This part carries the roller of a trailing caster under a 9.8 kg indoor robot, and turns endlessly about a vertical axis. With heights from the floor, an M5 screw comes down the swivel axis to 33 mm and draws the part up against an 8 mm spacer ring at 40 mm; the roller, 30 mm in diameter and 16 mm wide, runs on a 4 mm steel pin 15 mm high and 8 mm behind the axis. All of it turns inside a 50 mm round housing with a ceiling at 41 mm, may carry the robot's whole 96 N for a moment, and rolls over steps of 2.5 mm. Twenty are needed a year.

At twenty a year a printed fork needs no tool, and the loads are small enough for solid PETG. It prints upside down on its flat bridge, so the legs rise without support.

The bridge is 8 mm thick, from 32 to 40 mm high. That leaves 2 mm over the roller and takes a melted-in M5 brass insert in a 6 mm hole. It is the most loaded section: each leg brings 48 N at 10.75 mm from the axis, and 516 Nmm on 10 x 8 mm beside the hole gives about 5 MPa.

The legs stand 17 mm apart, half a millimetre clear of the roller on each side, and are 4.5 mm thick. They slope back to the pin and are about 18 mm deep at the bridge. On a 2.5 mm step they see some 4 MPa across the layers, the weak direction of a print. The pin is glued into 4.1 mm holes, so the roller turns on the pin and the fork does not wear.

The model, in CadQuery:

```python
"""Caster fork."""

import cadquery as cq

INSERT_HOLE = {3: 4, 5: 6}
GLUE_GAP = 0.1
TRAIL = 8
ROLLER_D = 30
ROLLER_PIN = 4
FORK_TOP, FORK_BRIDGE, FORK_LEG, FORK_GAP, FORK_W = 40, 8, 4.5, 17, 16

half, eye = FORK_GAP / 2 + FORK_LEG, (TRAIL, ROLLER_D / 2)

arm = (
    cq.Workplane("YZ")
    .polyline([
        (-FORK_W / 2, FORK_TOP),
        (-FORK_W / 2, FORK_TOP - FORK_BRIDGE),
        (TRAIL - 5, eye[1] - 3),
        (TRAIL + 6, eye[1]),
        (FORK_W / 2, FORK_TOP),
    ])
    .close()
    .extrude(half, both=True)
)
gap = cq.Workplane("XY").box(
    FORK_GAP, 2 * ROLLER_D, FORK_TOP - FORK_BRIDGE, centered=(True, True, False)
)
insert_hole = (
    cq.Workplane("XY", origin=(0, 0, FORK_TOP))
    .circle(INSERT_HOLE[5] / 2)
    .extrude(-FORK_BRIDGE)
)
pin_hole = (
    cq.Workplane("YZ")
    .moveTo(*eye)
    .circle((ROLLER_PIN + GLUE_GAP) / 2)
    .extrude(half, both=True)
)

fork = (
    cq.Workplane("YZ")
    .moveTo(*eye)
    .circle(6)
    .extrude(half, both=True)
    .union(arm)
    .cut(gap)
    .cut(insert_hole)
    .cut(pin_hole)
)

result = fork
```
